This is the connection box on the back of a robot's base. Cables from the cabinet meet the arm's harness in it, and a back-up battery lives on top. Measure from the floor (z 0) and the base axis (x 0, rearward positive).

The base offers a flat face at x 198 with M6 threads at 110 × 92 mm about z 85, and a 43 mm harness hole at z 48. A connector plate, 160 × 142 mm, closes the back at x 296; its M5 screws are at y ±72, z 22 and y ±14, z 148. A 100 mm earth bar needs two bare metal seats 88 mm apart.

The battery's tray is 28 mm wide and 136 long, with its underside at z 165 and a 35 mm upturned tail. It must slide out sideways by 90 mm and stop there. Two M4 screws at z 210, 16 mm apart, hold its front.

The turret turns above z 186 within radius 205; stay below z 230. Expect coolant splash. Quantity: 400 a year.

A box open at the back, with a narrow tower on top and slides inside it, is a natural cored casting. A356 in sand, parted on the middle plane, gives 6 mm walls, and the earth bar can be screwed straight to it.

- Both large faces are milled, at x 198 and 296, so base and plate close on flat metal. The M6 screws go in from the open back, into counterbores in an 8 mm front wall.
- Four 12 mm bosses take the plate's M5 threads, so the walls needn't be thick.
- The tower is about 46 mm front to back, 54 at its top. It starts at x 219, outside the turret's sweep, and ends at z 225.
- Cast ledges, 5 × 6 mm, run below and above a 32 × 38 mm window. The tray slides on the lower pair and its tail rides under the upper pair, so it can't tip when drawn out. An M4 screw through the tower's rear wall catches the tail at 90 mm.
- Two 14 mm pads are faced and left bare for the earth bar.
- Neutral-cure silicone keeps splash out. The window reaches down to z 164, but the tray's front is only 28 mm wide below z 170, which leaves a 1 mm slot under it and a 2 mm slot at each side, above the connectors; the two milled joints would let coolant seep in as well if they were dry. The front face gets a thin bead just inside its edge before it is bolted to the base, because its lower edge then lies 13 mm above the floor, where a nozzle hardly reaches. The rest of that face stays bare, since the base is earthed through it. Once the plate and the tray are screwed on, the slots are filled and a bead is run round the outside of each. Slit that bead to take the tray or the plate off, and renew it afterwards.

The model, in FreeCAD:

```python
"""Rear box."""

import math
import FreeCAD as App
import Part
from FreeCAD import Vector

STOCK = 2.5  # on cast faces that are machined
DRAFT = 1.2
LEAD_IN = 0.6  # chamfer at the mouth of each seat
PITCH = {3: 0.5, 4: 0.7, 5: 0.8, 6: 1, 8: 1.25, 10: 1.5, 12: 1.75}
TAP_DRILL = {3: 2.5, 4: 3.3, 5: 4.2, 6: 5, 8: 6.8, 10: 8.5, 12: 10.2}
CLEAR = {3: 3.4, 4: 4.5, 5: 5.5, 6: 6.6, 8: 9, 10: 11, 12: 13.5}
DRILL_POINT = 140
X, Y, Z = Vector(1, 0, 0), Vector(0, 1, 0), Vector(0, 0, 1)


def corners(width, height):
    return [(a * width / 2, b * height / 2) for a, b in ((1, 1), (-1, 1), (-1, -1), (1, -1))]


def outline(points):
    """A closed wire through (x, y, z) points; a fourth number rounds that corner."""
    bends = []
    for k, p in enumerate(points):
        corner = Vector(*p[:3])
        radius = p[3] if len(p) > 3 else 0
        back = (Vector(*points[k - 1][:3]) - corner).normalize()
        ahead = (Vector(*points[(k + 1) % len(points)][:3]) - corner).normalize()
        half = back.getAngle(ahead) / 2
        reach = radius / math.tan(half)
        middle = corner
        if radius:
            middle = corner + (back + ahead).normalize() * (radius / math.sin(half) - radius)
        bends.append((corner + back * reach, middle, corner + ahead * reach, radius))
    edges = []
    for k, (start, middle, end, radius) in enumerate(bends):
        edges.append(Part.LineSegment(bends[k - 1][2], start).toShape())
        if radius:
            edges.append(Part.Arc(start, middle, end).toShape())
    return Part.Wire(edges)


def inset(points, distance):
    """A counterclockwise outline of (x, z, radius) corners, drawn in by a distance."""
    moved = []
    for k, (x, z, radius) in enumerate(points):
        x0, z0, _ = points[k - 1]
        x1, z1, _ = points[(k + 1) % len(points)]
        before = Vector(x - x0, z - z0, 0).normalize()
        after = Vector(x1 - x, z1 - z, 0).normalize()
        turn = before.cross(after).z
        shift = (after - before) * (distance / turn)
        moved.append((x + shift.x, z + shift.y, radius - math.copysign(distance, turn) if radius else 0))
    return moved


def prism(points, along):
    return Part.Face(outline(points)).extrude(along)


def rod(at, axis, d, length):
    return Part.makeCylinder(d / 2, length, at, axis)


def tapped(at, axis, d, depth):
    """A blind tapped hole: the thread, the tap drill and its point."""
    drill, drilled = TAP_DRILL[d], depth + 2.5 * PITCH[d]
    point = drill / 2 / math.tan(math.radians(DRILL_POINT / 2))
    return [rod(at, axis, d, depth),
            rod(at, axis, drill, drilled),
            Part.makeCone(drill / 2, 0, point, at + axis * drilled, axis)]


BOX_FRONT, BOX_REAR, BOX_HALF, BOX_LOW, BOX_TOP = 198, 296, 80, 14, 156
BOX_MID = (BOX_LOW + BOX_TOP) / 2
HARNESS_Z = 48
GROMMET_HOLE = 43
BOX_BOLTS = corners(110, 92)
ALU_WALL = 6
BOX_CORNER, BOX_FLANGE = 5, 12
TOWER_FRONT, TOWER_REAR, TOWER_HALF, TOWER_TOP, TOWER_LIP = 228, 272, 76, 224, 9
TOWER_X = (TOWER_FRONT + TOWER_REAR) / 2
PANEL_BOLTS = [(-72, -63), (72, -63), (14, 63), (-14, 63)]
TRAY_Z = 165
TRAY_LENGTH = 136
TRAY_HEIGHT = 52
TRAY_TAIL = 35
RUNNER, TRAY_TRAVEL = (5, 6), 90  # cast ledges below and above the tray, and how far it comes out to its stop screw
TRAY_WINDOW = (32, 38)  # the slots that the tray's front leaves open are filled with silicone
TRAY_WINDOW_Z = 183
BOX_SLOPE = BOX_HALF * math.tan(math.radians(DRAFT))
BOX_JOINT = outline([
    (BOX_FRONT, 0, BOX_LOW - 1),
    (BOX_FRONT, BOX_HALF, BOX_LOW - 1 + BOX_SLOPE, BOX_CORNER),
    (BOX_FRONT, BOX_HALF, BOX_TOP + 1 - BOX_SLOPE, BOX_CORNER),
    (BOX_FRONT, 0, BOX_TOP + 1),
    (BOX_FRONT, -BOX_HALF, BOX_TOP + 1 - BOX_SLOPE, BOX_CORNER),
    (BOX_FRONT, -BOX_HALF, BOX_LOW - 1 + BOX_SLOPE, BOX_CORNER),
])  # silicone along its edge only: the rest earths the base
BOX_INSIDE = BOX_FRONT + ALU_WALL + 2
EARTH_PAD, EARTH_PAD_HEIGHT, EARTH_AT = 14, 5, (0, 22)  # two pads under the earth bar, faced and left bare
EARTH_BAR_BOLTS = [(-44, 0), (44, 0)]
TRAY_Y = TOWER_HALF - 2


def rear_box_skin():
    box = Part.Face(BOX_JOINT).extrude(X * (BOX_REAR - BOX_FRONT))
    profile = [(TOWER_FRONT - 1, BOX_TOP - 8, 0), (TOWER_REAR + 1, BOX_TOP - 8, 0),
               (TOWER_REAR + 1, TOWER_TOP + 1, 5), (TOWER_FRONT - TOWER_LIP, TOWER_TOP + 1, 4),
               (TOWER_FRONT - TOWER_LIP, TOWER_TOP - TOWER_LIP, 4), (TOWER_FRONT - 1, TOWER_TOP - 2 * TOWER_LIP, 4)]
    outer = inset(profile, TOWER_HALF * math.tan(math.radians(DRAFT)))
    half = Part.makeLoft([outline([(x, 0, z, r) for x, z, r in profile]),
                          outline([(x, -TOWER_HALF, z, r) for x, z, r in outer])], True, True)
    half = half.makeFillet(1, [e for e in half.Edges if e.CenterOfMass.y < 1 - TOWER_HALF])
    tower = half.fuse(half.mirror(Vector(0, 0, 0), Y)).removeSplitter()
    return box.fuse(tower).removeSplitter()


def rear_box_casting():
    y, low, top = BOX_HALF - ALU_WALL, BOX_LOW + ALU_WALL, BOX_TOP - ALU_WALL
    casting = rear_box_skin()
    casting = casting.cut(prism([(BOX_INSIDE, a, b, 5) for a, b in ((-y, low), (y, low), (y, top), (-y, top))],
                                X * (BOX_REAR - BOX_FRONT)))
    bosses = [rod(Vector(BOX_REAR, a, BOX_MID + b), -X, BOX_FLANGE, 24 - STOCK) for a, b in PANEL_BOLTS]
    pads = [rod(Vector(BOX_INSIDE - 1, a, BOX_MID + EARTH_AT[1]), X, EARTH_PAD, EARTH_PAD_HEIGHT - STOCK + 1)
            for a, _ in EARTH_BAR_BOLTS]
    casting = casting.multiFuse(bosses + pads).removeSplitter()

    tower = [(TOWER_X + a, b, top - 1, 4) for a, b in corners(TRAY_WINDOW[0], 2 * (TOWER_HALF - ALU_WALL))]
    casting = casting.cut(prism(tower, Z * (TOWER_TOP - ALU_WALL - top)))

    ledges = [Part.makeBox(TOWER_REAR - TOWER_FRONT - 6, 13, 14,
                           Vector(TOWER_FRONT + 3, TOWER_HALF - 16, TRAY_WINDOW_Z + TRAY_WINDOW[1] / 2))]
    for x, z in corners(TRAY_WINDOW[0] - RUNNER[0] + 1, TRAY_WINDOW[1] + RUNNER[1]):
        ledges.append(Part.makeBox(RUNNER[0] + 1, 2 * (TOWER_HALF - ALU_WALL + 1), RUNNER[1],
                                   Vector(TOWER_X + x - (RUNNER[0] + 1) / 2, ALU_WALL - TOWER_HALF - 1,
                                          TRAY_WINDOW_Z + z - RUNNER[1] / 2)))
    casting = casting.multiFuse(ledges).removeSplitter()

    window = [(TOWER_X + a, TOWER_HALF - 18, TRAY_WINDOW_Z + b, 2) for a, b in corners(*TRAY_WINDOW)]
    return casting.cut(prism(window, Y * 20)).removeSplitter()


part = rear_box_casting()
part = part.cut(Part.makeBox(84, 3, 80, Vector(TOWER_X - 42, TRAY_Y, BOX_TOP + 2)))

port = Vector(BOX_FRONT, 0, HARNESS_Z)
tools = [rod(port, X, GROMMET_HOLE, ALU_WALL + 4),
         Part.makeCone(GROMMET_HOLE / 2 + LEAD_IN, GROMMET_HOLE / 2, LEAD_IN, port, X)]
for a, b in BOX_BOLTS:
    at = Vector(BOX_INSIDE, a, BOX_MID + b)
    tools += [rod(at, -X, CLEAR[6], ALU_WALL + 3), rod(at, -X, 12, 1)]
for a, _ in EARTH_BAR_BOLTS:
    at = Vector(BOX_INSIDE + EARTH_PAD_HEIGHT, a, BOX_MID + EARTH_AT[1])
    tools.append(rod(at, -X, 5, ALU_WALL + 3 + EARTH_PAD_HEIGHT))
for a, b in PANEL_BOLTS:
    tools += tapped(Vector(BOX_REAR, a, BOX_MID + b), -X, 5, 11)
for a in (-8, 8):
    tools += tapped(Vector(TOWER_X + a, TRAY_Y, TRAY_Z + TRAY_HEIGHT - 7), -Y, 4, 8)
stop = Vector(TOWER_REAR + 1, TRAY_Y - TRAY_LENGTH + TRAY_TRAVEL + 3.5, TRAY_Z + TRAY_TAIL - 5)
tools += [rod(stop, -X, 4, 8), rod(stop, -X, 8, 1)]
for tool in tools:
    part = part.cut(tool)

result = part.removeSplitter()
Part.show(result)
```
